When a child in a kitchen tower leans towards the worktop, this guard rail holds it back, with 300 N outward at mid-span. It spans 440 mm between the flat inner faces of two upright sides, and from its bolt axis the sides' edges, rounded by 3 mm, lie 12 mm towards the counter and 35 mm above. On that axis an M6 bolt reaches 52 mm past each face, threaded over its last 30 mm, and must keep 6 mm of thread when slackened by 20 mm; 20 mm above and below it each side has an 8.3 mm hole, 12 mm deep, from which the rail must draw out when the height is changed. Yearly need: 3,000, splashed and wiped often.

So close to the corner of the sides there is no room for a pocket, so the rail butts against their faces. It is cut to exactly 440 mm, and its square ends set the distance between the sides.

Plywood of 18 mm, standing on edge and 64 mm high, stays inside the sides' rounded edges. Pushed outward with 300 N, it sees 300 × 440/4 over 64 × 18²/6, or 9.5 MPa.

Each end has two 8 mm holes, 20 mm deep, for glued 30 mm dowels. These stand 11 mm proud, take the shear and stop the rail from turning. 

Between them the bolt runs into a barrel nut 31 mm from the end, which keeps 6 mm of thread when slackened. The nut's cross bore is blind and leaves 4 mm, so one face stays closed.

The rail is routed, rounded by 3 mm along its edges, bored at the ends in a jig and painted.

CAD program (CadQuery, mm):

```python
"""Top rail."""

import cadquery as cq

BOARD = 18  # birch plywood
SPAN = 440  # between the sides
EDGE_R = 3
TOP_RAIL_W = 64
BOLT_HOLE_D = 7
BOLT_HOLE_IN = 58  # from the side's inner face
BARREL_L = 10
BARREL_HOLE_D = 10.2
BARREL_Y = SPAN / 2 - 31
DOWEL_D = 8
DOWEL_PITCH = 40
DOWEL_RAIL_DEPTH = 20
BOTH = (-1, 1)
RAIL_DOWELS = [s * DOWEL_PITCH / 2 for s in BOTH]


def board(width, length, edge_r):
    """A cross board about its middle: y along it, z through it, its long edges rounded."""
    return cq.Workplane("XY").box(width, length, BOARD).edges("|Y").fillet(edge_r)


def drill_ends(piece, diameter, depth, offsets=(0,)):
    """Holes in both end faces, at these offsets from the middle of each."""
    for end in ("<Y", ">Y"):
        piece = (
            piece.faces(end)
            .workplane(centerOption="CenterOfBoundBox")
            .pushPoints([(x, 0) for x in offsets])
            .hole(diameter, depth)
        )
    return piece


def bolted(blank, thickness):
    """Each end takes a bolt, whose barrel nut stands on the floor of a cross bore."""
    bores = (
        cq.Workplane("XY", origin=(0, 0, BARREL_L / 2))
        .pushPoints([(0, s * BARREL_Y) for s in BOTH])
        .circle(BARREL_HOLE_D / 2)
        .extrude(-thickness)
    )
    return drill_ends(blank, BOLT_HOLE_D, BOLT_HOLE_IN).cut(bores)


rail = bolted(board(TOP_RAIL_W, SPAN, EDGE_R), BOARD)
rail = drill_ends(rail, DOWEL_D, DOWEL_RAIL_DEPTH, RAIL_DOWELS)

result = rail
```
